- Guides one side of a plug-in battery as it is lowered into a spraying drone, and carries its weight once home.
- Datum: a vertical mounting plane on the frame, 33 mm from the battery's flank. The rail behind it is 25 mm high.
- The battery has an upright tongue, 16 mm wide, that stands 10 mm out from the flank, and 15.5 mm over its top 23 mm.
- Above the tongue is a shoulder 31 mm wide. Seated, its underside is 78 mm above the rail's centreline.
- A bought spring plunger locks the battery: M10 x 1 body 17 mm long, 5 mm pin. It enters the tongue 15 mm below the shoulder.
- Load: 170 N downward in a hard landing.
- The crew changes batteries in a hurry, with wet gloves.
- Two per drone, 800 a year.

A tongue that slides in a straight channel calls for a constant section, so this is a 6061-T6 extrusion, cut to 120 mm and anodised. The channel is 17 mm wide, which leaves 0.5 mm each side of the tongue, and its lips stop 1 mm short of the battery's flank.

Hurried hands need a funnel. The top of the channel is flared by 4.5 mm each way at 30°. The lips are 6 mm thick so that 1.5 mm of flat remains outside the flare. The shoulder stands on those flats: 170 N on about 42 mm² is 4 MPa.

An 8 mm web closes the channel's back and gives the plunger its thread. It lies 17 mm from the mounting plane, so the plunger's body ends flush with the channel's floor. The 3 mm back plate is 48 mm wide, which puts the two M4 screws outside the channel, where a key can reach them.

CAD program (OpenSCAD, mm):

```openscad
// Battery guide.

$fn = 96;
eps = 0.01;

SIDES = [1, -1];
REAR_ROOT = [253, 286, 400];
BEAM = 60;
DECK_SLOPE = 10;  // the rails fall toward the tail
RAIL_W = 40;
RAIL_H = 25;
RAIL_X = 175;
RAIL_Z = (BEAM + RAIL_H) / 2;  // above the rear beam's axis
RAIL_IN = RAIL_X - RAIL_W / 2;
LEAD_IN = 30;
PACK_W = 240;
GUIDE_Y = -106;
GUIDE_FROM = 470;
GUIDE_TO = 590;
GUIDE_W = 48;
GUIDE_GAP = 17;
GUIDE_SCREW = 19;
GUIDE_SHIM = 2;
GUIDE_X = RAIL_IN - GUIDE_SHIM;
GUIDE_FLANGE = 6;
GUIDE_FLARE = 4.5;  // the mouth opens so far each way
LOCK_Z = 575;
LOCK_D = 10;
LOCK_L = 17;
GUIDE_WEB = 8;

GUIDE_L = GUIDE_TO - GUIDE_FROM;
GUIDE_DEPTH = GUIDE_X - PACK_W / 2 - 1;

// Height of the rails' centre line.
function rail_z(y) =
    REAR_ROOT[2] + RAIL_Z / cos(DECK_SLOPE) + (REAR_ROOT[1] - y) * tan(DECK_SLOPE);

// A hole that starts at x = 0 and runs along -x.
module bore(d, depth) {
    translate([-depth - eps, 0, 0])
        rotate([0, 90, 0])
            cylinder(d = d, h = depth + 2 * eps);
}

module guide_profile() {
    // all corners, inner and outer, have a radius of 1
    offset(r = -1) offset(r = 2) offset(delta = -1)
        union() {
            translate([-3, -GUIDE_W / 2])
                square([3, GUIDE_W]);
            for (side = SIDES)
                translate([-GUIDE_DEPTH / 2, side * (GUIDE_GAP / 2 + 1.5)])
                    square([GUIDE_DEPTH, 3], center = true);
            translate([-LOCK_L, -(GUIDE_GAP + 4) / 2])
                square([GUIDE_WEB, GUIDE_GAP + 4]);
            for (side = SIDES)
                translate([-GUIDE_DEPTH, side * (GUIDE_GAP + GUIDE_FLANGE) / 2 - GUIDE_FLANGE / 2])
                    square([GUIDE_DEPTH - LOCK_L + 3, GUIDE_FLANGE]);
        }
}

// the foot of the vee that flares each flange
FLARE_Y = GUIDE_GAP / 2 - 0.5;
FLARE_DEPTH = (GUIDE_FLARE + 0.5) / tan(LEAD_IN);

module flare() {
    half = (FLARE_DEPTH + eps) * tan(LEAD_IN);
    translate([-RAIL_W, 0, 0])
        rotate([90, 0, 90])
            linear_extrude(height = RAIL_W + eps)
                polygon([[0, -FLARE_DEPTH], [half, eps], [-half, eps]]);
}

difference() {
    linear_extrude(height = GUIDE_L)
        guide_profile();

    for (y = [-GUIDE_SCREW, GUIDE_SCREW])
        translate([0, y, rail_z(GUIDE_Y) - GUIDE_FROM])
            bore(4.5, 3);

    translate([0, 0, LOCK_Z - GUIDE_FROM])
        bore(LOCK_D, LOCK_L);

    for (side = SIDES)
        translate([0, side * FLARE_Y, GUIDE_L])
            flare();
}
```
